Inside a tissue processor, the power supply and control board must be boxed off from solvent hoses and the air pump. They hang on an upright chassis whose front face is 234 mm behind the cabinet's middle. The supply reaches forward to 193 mm and down to 782 mm above the floor. The board ends 200 mm left of the middle and the air valves start at 220 mm. The right side panel's inner face is 348 mm right of the middle. Below, hoses from nine bottles rise through the deck, at 674 mm, and run forward to the chamber, whose sensors reach 59 mm behind the middle. A roof lies on top at 1,030 mm, held by M4 screws 122 mm behind the middle, at 280 and 60 mm right and 190 mm left, and can push with 30 N. Five wire bundles leave forwards and one to the left, through grommets for 40 mm holes. The chassis slides in from behind. It stops 26 mm short of the right side panel, and the roof 32 mm. Fans on the chassis blow room air in, which can leave by these gaps. Make 400 a year.

The chassis, the roof and the right side panel already give three sides of the box, but for the gaps that let the air out. This part adds the front, the floor and the left end, folded from one 1.5 mm sheet of DC01, laser-cut. It is welded to the right side panel and the deck, and only then powder-coated with them against solvent.

The floor is at 770 mm. That leaves 96 mm above the deck for the bottle hoses and about 10 mm under the power supply. The front wall, 110 mm behind the middle, stands between the chamber's sensors and the supply, with room for wiring on both sides. The left end is at 216 mm, between the board and the valves, and runs down to the deck as a leg. Being in line with the roof's push, it also braces the front wall.

The rear edges stop 0.5 mm short of the chassis, so that it can slide in. A 22 mm flange along the top holds three clinched M4 nuts for the roof. Six 40 mm holes take the grommets.

The model, in build123d:

```python
"""Splash wall. With chassis and roof it boxes the electrics off from hoses, pump and filtered exhaust; fans on the chassis blow room air in."""

from build123d import *

CUT = Mode.SUBTRACT
AFT = (1, 0, 0)
LEFT = (0, 1, 0)
UP = (0, 0, 1)


def grid(us, vs):
    return [(u, v) for u in us for v in vs]


def rect(u0, u1, v0, v1, r=0):
    return [(*p, r) if r else p for p in ((u0, v0), (u1, v0), (u1, v1), (u0, v1))]


THICK, THIN = 2, 1.5
CLINCH_HOLE = {3: 4.2, 4: 5.4}
SIDE = 350
DECK = 672
DECK_TOP = DECK + THICK
CHASSIS_X = 236
CHASSIS_TOP = 1030
CHASSIS_IN = CHASSIS_X - THICK
WALL_X, WALL_Y, WALL_FOOT = 110, 216, 770
WALL_GROMMETS, END_GROMMET = [(170, 890), (105, 890), (160, 995), (100, 995), (55, 950)], (160, 955)
ROOF_FRONT, ROOF_BACK = [grid([x], (-280, -60, 190)) for x in (WALL_X + 12, CHASSIS_X + 13)]


def outline(points):
    """A closed sketch. (u, v, r) rounds that corner; (u, v, um, vm) is reached by an arc through (um, vm)."""
    with BuildSketch() as sketch:
        with BuildLine():
            for p, q in zip(points[-1:] + points, points):
                ThreePointArc(p[:2], q[2:], q[:2]) if len(q) == 4 else Line(p[:2], q[:2])
        make_face()
        for u, v, r in (p for p in points if len(p) == 3):
            fillet(sketch.vertices().sort_by_distance((u, v, 0))[0], r)
    return sketch.sketch


def prism(axis, a, b, sketch, mode=Mode.ADD, on=Location(), taper=0):
    """Extrudes a sketch or outline from a to b. Its (u, v) are (y, z) along X, (x, z) along Y and (x, y) along Z."""
    plane, way = {"X": (Plane.YZ, AFT), "Y": (Plane.XZ, LEFT), "Z": (Plane.XY, UP)}[axis]
    start, end = on * Pos(Vector(way) * a), on * Pos(Vector(way) * b)
    sketch = outline(sketch) if isinstance(sketch, list) else sketch
    extrude(start * plane.location * sketch, abs(b - a), dir=(end.position - start.position).normalized(), taper=taper, mode=mode)


def block(x0, x1, y0, y1, z0, z1, mode=Mode.ADD):
    prism("Z", z0, z1, rect(x0, x1, y0, y1), mode)


def rounds(axis, a, b, d, centres=((0, 0),), mode=Mode.ADD, on=Location()):
    with BuildSketch() as sketch:
        with Locations(*centres):
            Circle(d / 2)
    prism(axis, a, b, sketch.sketch, mode, on)


def holes(axis, a, b, d, centres=((0, 0),), on=Location()):
    rounds(axis, a, b, d, centres, CUT, on)


def inset(points, t):
    """The open line that runs t to the left of the given one."""
    ways = [(Vector(q[:2]) - Vector(p[:2])).normalized() for p, q in zip(points, points[1:])]
    moved = []
    for p, a, b in zip(points, ways[:1] + ways, ways + ways[-1:]):
        step = (a + b) * (t / (1 + a.dot(b)))
        moved.append((p[0] - step.Y, p[1] + step.X, *[r - t if a.cross(b).Z > 0 else r + t for r in p[2:]]))
    return moved


def fold(axis, a, b, t, points):
    """Sheet folded along the points, its metal on their left, with inside radius t."""
    bends = [(*q, 2 * t if (Vector(q) - Vector(p)).cross(Vector(r) - Vector(q)).Z > 0 else t) for p, q, r in zip(points, points[1:], points[2:])]
    face = [points[0], *bends, points[-1]]
    prism(axis, a, b, face + inset(face, t)[::-1])


with BuildPart() as part:
    x = CHASSIS_IN - 0.5
    fold("Y", THICK - SIDE, WALL_Y - 3, THIN, [(WALL_X + 22, CHASSIS_TOP), (WALL_X, CHASSIS_TOP), (WALL_X, WALL_FOOT), (x, WALL_FOOT)])
    fold("Z", WALL_FOOT + 3, CHASSIS_TOP - 3, THIN, [(x, WALL_Y), (WALL_X, WALL_Y), (WALL_X, 0)])
    block(WALL_X + 25, x, WALL_Y - THIN, WALL_Y, DECK_TOP, CHASSIS_TOP)
    holes("X", WALL_X, WALL_X + THIN, 40, WALL_GROMMETS)
    holes("Y", WALL_Y - THIN, WALL_Y, 40, [END_GROMMET])
    holes("Z", CHASSIS_TOP - THIN, CHASSIS_TOP, CLINCH_HOLE[4], ROOF_FRONT)

result = part.part
```
